Design a cover for the drive on top of a rail robot. It keeps drips out of the roof's openings and carries a wheel guard, a tag reader and a limit switch.

Origin: the robot's middle, on the roof plate; x along the rail. Four M4 posts, 20 mm high, stand at (±70, ±115). A frame with soft foam on top, 21 mm high when free, runs round x ±85, y -128 to 64; press it down by 1 mm. The wheel in its trough and a belt pulley rise through the cover within x ±39, y -92 to 54. The guard over them is held by M3 screws from above at (±48, -86) and (±48, 42).

The reader has M3 threads at (-65, ±20) and its lead at (-65, 0); the switch has them at (56, 0) and (74, 0), lead at (65, 16). A key must reach a screw at (-68, -54). Turning trolleys sweep to x = ±105. The sides finish flush with walls at y = ±140. Make 120 a year.

The foam frame seals the cover to the roof, so the cover's own corners may stay open. That makes it a plain folded tray: 1.5 mm aluminium 5052, laser-cut, with four flanges bent down and no welding. The flanges stop 3 mm short of the corners, which keeps the bends apart.

It measures 176 x 280 mm. That covers the foam frame, clears the trolleys and lies flush with the walls. The top rests on the posts at 20 mm and so squeezes the foam by the 1 mm asked. The flanges end 0.5 mm above the roof, so the posts alone set the height.

One 80 x 150 mm opening passes wheel and pulley. Thin sheet holds no useful thread, so the guard's screws get clinch nuts in four 4.2 mm holes. Reader and switch are screwed from below through 3.4 mm holes, with 8 mm holes for their leads. A 12 mm hole, closed by a plug, admits the key. All these openings lie inside the foam frame, where drips would pass them, so guard, reader, switch and their screws are bedded in sealant, and so are the two post screws at y = -115.

CAD program (build123d, mm):

```python
"""Drive cover."""

from build123d import *

WAIST_W = 280
COVER_L, COVER_H, COVER_T, COVER_GAP, COVER_POST = 176, 20, 1.5, 0.5, (70, 115)
GUARD_ROOM = (-40, 40, -94, 56)
GUARD_SCREWS = [(s * 48, y) for y in (-86, 42) for s in (-1, 1)]
TAG_X = -65
TAG_SCREW_Y = 20
LIMIT_X = 65
LIMIT_SCREW_X = 9
LIMIT_LEAD_Y = 16
RELEASE_AT = (-68, -54)
PLUG_D = 12
CLEARANCE = {1.6: 1.8, 3: 3.4, 4: 4.5, 5: 5.5, 6: 6.6, 8: 9}
CLINCH = {3: (4.2, 6.3, 1.5), 5: (6.4, 8.7, 2)}
SIDES = (-1, 1)


def corners(x, y):
    return [(a * x, b * y) for a in SIDES for b in SIDES]


def area(x0, x1, y0, y1, radius=0, mode=Mode.ADD):
    with Locations(((x0 + x1) / 2, (y0 + y1) / 2)):
        if radius:
            RectangleRounded(abs(x1 - x0), abs(y1 - y0), radius, mode=mode)
        else:
            Rectangle(abs(x1 - x0), abs(y1 - y0), mode=mode)


def bent_section(plane, t, radius, *points):
    """The section of a bent sheet from the corners of its middle line."""
    with BuildSketch(plane) as section:
        with BuildLine():
            FilletPolyline(*points, radius=radius + t / 2)
        trace(line_width=t)
    return section.sketch.clean()


READER_LEADS = [(TAG_X, 0), (LIMIT_X, LIMIT_LEAD_Y)]
TAG_SCREWS, LIMIT_SCREWS = [(TAG_X, s * TAG_SCREW_Y) for s in SIDES], [(LIMIT_X + s * LIMIT_SCREW_X, 0) for s in SIDES]

x, y, top, relief = (COVER_L - COVER_T) / 2, (WAIST_W - COVER_T) / 2, COVER_H + COVER_T / 2, 2 * COVER_T
with BuildPart() as cover:
    extrude(bent_section(Plane.XZ, COVER_T, COVER_T, (-x, COVER_GAP), (-x, top), (x, top), (x, COVER_GAP)), amount=WAIST_W / 2 - relief, both=True)
    extrude(bent_section(Plane.YZ, COVER_T, COVER_T, (-y, COVER_GAP), (-y, top), (y, top), (y, COVER_GAP)), amount=COVER_L / 2 - relief, both=True)
    with BuildSketch(Plane.XY.offset(COVER_H)):
        area(*GUARD_ROOM, 4)
        for d, points in ((CLEARANCE[4], corners(*COVER_POST)), (CLINCH[3][0], GUARD_SCREWS), (CLEARANCE[3], TAG_SCREWS + LIMIT_SCREWS), (8, READER_LEADS), (PLUG_D, [RELEASE_AT])):
            with Locations(*points):
                Circle(d / 2)
    extrude(amount=COVER_T, mode=Mode.SUBTRACT)

result = cover.part
```
